- Covers the top of a chiller that is filled with water-glycol through a funnel. Spills must run off outside.
- Datum: x from the centreline (right positive), y back from the cabinet's front, z up from the ground.
- Filler neck: 50 mm across, at x 0, y 335, rising to z 496. A rubber ring 60 mm across lies round it on the lid at z 490.
- Foam round the neck reaches z 488.
- Side panels: outer faces at x ±140, tops at z 454.
- Rear panel: outer face at y 379; fixed at x ±116, z 473.
- Two hose ports with 22 mm collars stand out of the rear panel at x -50 and -86, z 473. They are in place before the lid goes on from above.
- Control panel: its top edge lies flat at z 455 from y 6 to 38; fixed from below at x -84 and 56, y 13.
- Wiped with 70% ethanol.
- Quantity: 2,000 a year.

Spilt coolant must not find a way in, so the top has one opening and no screws. The 54 mm hole leaves 2 mm round the filler neck for tolerance, and the rubber ring still covers 3 mm of sheet all round.

I use 1 mm steel DC01, laser-cut and folded, with a skirt 35 mm deep. The corners are TIG-welded and dressed before powder coating, which closes them to spills.

The front skirt turns in by 20 mm at its lower edge. This flange takes press nuts, so the screws come up through the control panel's top edge. At the rear, two screws go through the skirt.

The ports are already fitted when the lid comes down. Their notches are therefore open at the bottom, and 24.4 mm wide to clear the collars by 1.2 mm on each side. The skirt ends 1 mm above the side panels.

The model, in OpenSCAD:

```openscad
// Lid. The front skirt turns in, and is screwed from the recess below it.

$fn = 96;
eps = 0.01;

SIDES = [-1, 1];
HALF = 140;
DEPTH = 380;
TOP = 490;
THIN = 1;                       // sheet; every inside radius is one thickness
LID_EDGE = 455;
POST = [-119, 91];              // inner edges of the front posts
FRONT_X = (POST[0] + POST[1]) / 2;
PORT_X = [-50, -86];            // outlet, return
PORT_Z = 473;
BUSH_D = 22;
NECK_Y = 335;
NECK_D = 50;
NUT_HOLE = 4.2;                 // M3
CLEARANCE = 3.4;                // M3

LIP = 20;                       // depth of the turned-in front skirt
CORNER = 2.5;                   // the folds stop this far from the corners
SLIT = 0.2;
BEND = 2 * THIN;                // outside radius
REACH = 4;
notch = BUSH_D / 2 + 1.2;

function arc(centre, r, from, to, steps = 24) =
    [for (i = [0 : steps])
        let (a = from + (to - from) * i / steps)
        centre + r * [cos(a), sin(a)]];

// A box between its low and high corners.
module block(a, b) {
    translate(a) cube(b - a);
}

// Top and sides, seen from the front.
module side_section() {
    left = [-HALF + BEND, TOP - BEND];
    right = [HALF - BEND, TOP - BEND];
    polygon(concat(
        [[-HALF, LID_EDGE]],
        arc(left, BEND, 180, 90),
        arc(right, BEND, 90, 0),
        [[HALF, LID_EDGE], [HALF - THIN, LID_EDGE]],
        arc(right, THIN, 0, 90),
        arc(left, THIN, 90, 180),
        [[-HALF + THIN, LID_EDGE]]
    ));
}

// Front lip, front, top and back, seen from the right.
module front_section() {
    lip = [BEND, LID_EDGE + BEND];
    front = [BEND, TOP - BEND];
    back = [DEPTH - BEND, TOP - BEND];
    polygon(concat(
        [[LIP, LID_EDGE]],
        arc(lip, BEND, 270, 180),
        arc(front, BEND, 180, 90),
        arc(back, BEND, 90, 0),
        [[DEPTH, LID_EDGE], [DEPTH - THIN, LID_EDGE]],
        arc(back, THIN, 0, 90),
        arc(front, THIN, 90, 180),
        arc(lip, THIN, 180, 270),
        [[LIP, LID_EDGE + THIN]]
    ));
}

module sheet() {
    translate([0, DEPTH - CORNER, 0]) rotate([90, 0, 0])
        linear_extrude(DEPTH - 2 * CORNER) side_section();
    translate([CORNER - HALF, 0, 0]) rotate([90, 0, 90])
        linear_extrude(2 * (HALF - CORNER)) front_section();

    // the corners are TIG-welded and dressed before coating, and drawn as bent
    block([-HALF, 0, LID_EDGE], [-HALF + THIN, DEPTH, TOP - CORNER]);
    block([HALF - THIN, 0, LID_EDGE], [HALF, DEPTH, TOP - CORNER]);
    wall_x = HALF - THIN - SLIT;
    block([-wall_x, 0, LID_EDGE + CORNER], [wall_x, THIN, TOP - CORNER]);
    block([-wall_x, DEPTH - THIN, LID_EDGE], [wall_x, DEPTH, TOP - CORNER]);
}

// A notch in the back, open at the lower edge.
module port_notch() {
    rotate([90, 0, 0]) linear_extrude(2 * REACH, center = true) {
        circle(notch);
        translate([-notch, LID_EDGE - PORT_Z - eps])
            square([2 * notch, PORT_Z - LID_EDGE + eps]);
    }
}

difference() {
    sheet();

    for (port = PORT_X)
        translate([port, DEPTH, PORT_Z]) port_notch();

    translate([0, NECK_Y, TOP - THIN / 2])
        cylinder(d = NECK_D + 4, h = 2 * REACH, center = true);

    for (s = SIDES) {
        // screws into the rear panel
        translate([s * 116, DEPTH - THIN, PORT_Z]) rotate([90, 0, 0])
            cylinder(d = CLEARANCE, h = 2 * REACH, center = true);
        // press nuts for the control panel
        translate([FRONT_X + s * 70, 13, LID_EDGE])
            cylinder(d = NUT_HOLE, h = 2 * REACH, center = true);
    }
}
```
